A gearbox must slide 6 mm along an 8 mm steel web to tighten its chain, then be clamped. Design the plate between them. The datum is the gearbox's axis before sliding; plus x is the way it slides, y is up.

The gearbox has a 70 mm pilot and four M10 threads on a 100 mm circle, on the x and y axes. It is 115 mm in diameter. The web has M8 threads at (−52, −55), (54, −55), (30, 65) and (−52, 55), and the plate lies flat on it. An M6 jack screw pushes in +x at y = −49, 6.5 mm off the web, from a block whose face is at x = −74. A cable grommet 46 mm in diameter sits at (79, 45). The floor is at y = −70. The gearbox gives 330 N·m, and its chain pulls 7.1 kN toward −x. 150 a year.

The plate has to be flat on both sides, so the gearbox's M10 screws are countersunk into the face that slides on the web. That asks for 10 mm of thickness: the sinks are 5.7 mm deep. The same 10 mm gives the jack screw an edge to push on.

It is S235, cut by laser, drilled and zinc plated. A 70.4 mm hole centres the gearbox. Four slots, 9 mm wide with 6 mm of travel, let it slide under the M8 bolts. The jack screw then stays in place and backs the clamps against the chain's pull.

The outline is 135 by 143 mm and clears the floor by 3 mm. Its upper corner on the +x side is cut away, since a square corner would cover the grommet. At full travel the slanted edge still passes it by about 2 mm.

CAD program (CadQuery, mm):

```python
"""Lift gearbox plate."""

import cadquery as cq

CLEAR = {3: 3.4, 4: 4.5, 5: 5.5, 6: 6.6, 8: 9, 10: 11, 12: 12.5, 14: 15}  # clearance holes
SUNK_HEAD = 2.24  # ISO 10642 head, in thread diameters
SLOT_PLAY = 0.4  # of the gearbox's pilot in its hole
LIFT_BOX = dict(pilot=70, pcd=100, turn=0, screw=10, way=1)
MOUNT_T, MOUNT_BACK, TENSION = 10, 70, 6  # each gearbox is screwed to a plate, which a jack screw slides along the left web to tighten the chain
LIFT_CLAMPS = [(-52, -55), (54, -55), (30, 65), (-52, 55)]
LIFT_BOX |= dict(clamps=LIFT_CLAMPS)


def outline(*corners):
    """A plate through the corners (x, y, radius)."""
    plate = cq.Workplane("XY").polyline([(x, y) for x, y, _ in corners]).close().extrude(MOUNT_T)
    for x, y, radius in corners:
        plate = plate.edges(cq.selectors.NearestToPointSelector((x, y, MOUNT_T / 2))).fillet(radius)
    return plate


def gearbox_plate(box, *corners):
    """The gearbox stands on its top, the web lies against its underside, and it slides along x."""
    return (
        outline(*corners)
        .faces(">Z").workplane(origin=(0, 0, 0))
        .hole(box["pilot"] + SLOT_PLAY)
        .faces(">Z").workplane(origin=(0, 0, 0))
        .pushPoints([(along - TENSION / 2, box["way"] * above) for along, above in box["clamps"]])
        .slot2D(TENSION + CLEAR[8], CLEAR[8])
        .cutThruAll()
        .faces("<Z").workplane(origin=(0, 0, 0))
        .polarArray(box["pcd"] / 2, box["turn"], 360, 4)
        .cskHole(CLEAR[box["screw"]], SUNK_HEAD * box["screw"], 90)
    )


result = gearbox_plate(LIFT_BOX, (-MOUNT_BACK, -67, 6), (65, -67, 6), (65, 15, 20), (42, 45, 10), (42, 76, 6), (-MOUNT_BACK, 76, 6))
```
